- Bare contact on the end of a robot, through which a dock charges it with 30 A at 48 V.
- Two are mounted one above the other, with centre lines 32 mm apart, on an insulating block with a face of 160 x 60. That makes 300 a year.
- The dock's sprung contact presses on its face, and may land up to 30 mm to either side of the middle. Nothing may catch it as it slides.
- The cable joins behind the block, 13 mm deep, so the current has to pass through to the back.
- Indoor air, several dockings a day. It is touched by cleaning cloths, and is live only while docked.

The dock's sideways error sets the length. I make the bar 128 x 24 mm and put its two M5 screws 104 apart. Between their heads 92 mm of smooth face is left for a contact that wanders over 60.

With 24 mm of height on a 32 mm pitch, 8 mm of insulation stays between plus and minus.

Copper keeps the contact cool: 30 A through 24 x 6 mm is only 0.2 A/mm². The 6 mm thickness is there for the screws. Their heads are countersunk flush, so nothing catches, and more than 3 mm of copper is left beneath. One of the two screws also carries the current through the block to the cable.

The bar is laser-cut from plate with 4 mm corners, drilled, countersunk and tumbled to take off the burr.

The part in CadQuery (millimetres):

```python
"""Charging contact."""

import cadquery as cq

CONTACT_W = 128
CONTACT_H = 24
CONTACT_T = 6
CONTACT_SCREW = 52
CLEAR = {3: 3.4, 4: 4.5, 5: 5.5, 6: 6.6, 8: 9}

d = 5
head = 1.12 * d  # ISO 10642

bar = (
    cq.Workplane("XY")
    .box(CONTACT_W, CONTACT_H, CONTACT_T, centered=(True, True, False))
    .edges("|Z")
    .fillet(4)
    .faces(">Z")
    .workplane()
    .pushPoints([(s * CONTACT_SCREW, 0) for s in (1, -1)])
    .cskHole(CLEAR[d], 2 * head, 90)
)

result = bar
```
